- A pair of these holds the upper clamp of a robot's sensor mast above a 4 mm steel deck, one on the left and one on the right.
- Datum: mast axis at the deck's top.
- The mast is 90 mm across.
- The upper clamp's flat underside is 240 mm up. On each side it takes two M6 screws from below, 60 mm out from the axis and 30 mm to front and rear.
- A lower clamp, 140 mm wide, sits on the deck between the pair.
- Load: at the upper clamp 260 N to left or right, or 420 N to front or rear, shared by the pair. A harder push tips the robot.
- Indoors.
- 24 a year.

I need a tall bracket with one level shelf, so I bend one strip of 4 mm S235 once. Steel lets it be welded to the deck, with the clamps themselves as the jig.

The upright stands 82 mm from the axis, 12 mm outside the lower clamp. The shelf turns in to 49 mm, which leaves 4 mm to the mast and almost 8 mm of metal beyond the screw holes. The holes are 6.6 mm, so the clamp can settle before it is tightened.

At 90 mm wide the stay is very stiff to front and rear. Sideways is its soft way. Half of 260 N on 240 mm is 31 N m, and on a 90 x 4 mm section that gives 130 MPa if each stay stood alone. The clamp ties their tops together, which lowers it.

CAD program (CadQuery, mm):

```python
"""Mast stay."""

import cadquery as cq

SIDES = (-1, 1)
CLEAR = {3: 3.4, 4: 4.5, 5: 5.5, 6: 6.6, 8: 9}  # clearance holes, ISO 273 medium
DECK_T = 4
MAST_D = 90
CLAMP_RISE = 240
CLAMP_BOLTS = (120, 60)
STAY_X = 84
STAY_W = 90

t = DECK_T
inside, outside = STAY_X - t / 2, STAY_X + t / 2
tip = MAST_D / 2 + 4

stay = (
    cq.Workplane("XZ")
    .polyline([
        (inside, 0),
        (outside, 0),
        (outside, CLAMP_RISE),
        (tip, CLAMP_RISE),
        (tip, CLAMP_RISE - t),
        (inside, CLAMP_RISE - t),
    ])
    .close()
    .extrude(STAY_W / 2, both=True)
)

# the bend, with the inside radius t
stay = stay.edges(cq.selectors.NearestToPointSelector((inside, 0, CLAMP_RISE - t))).fillet(t)
stay = stay.edges(cq.selectors.NearestToPointSelector((outside, 0, CLAMP_RISE))).fillet(2 * t)

stay = (
    stay.faces(">Z")
    .workplane(origin=(0, 0, CLAMP_RISE))
    .pushPoints([(CLAMP_BOLTS[0] / 2, s * CLAMP_BOLTS[1] / 2) for s in SIDES])
    .hole(CLEAR[6], t + 1)
)

result = stay
```
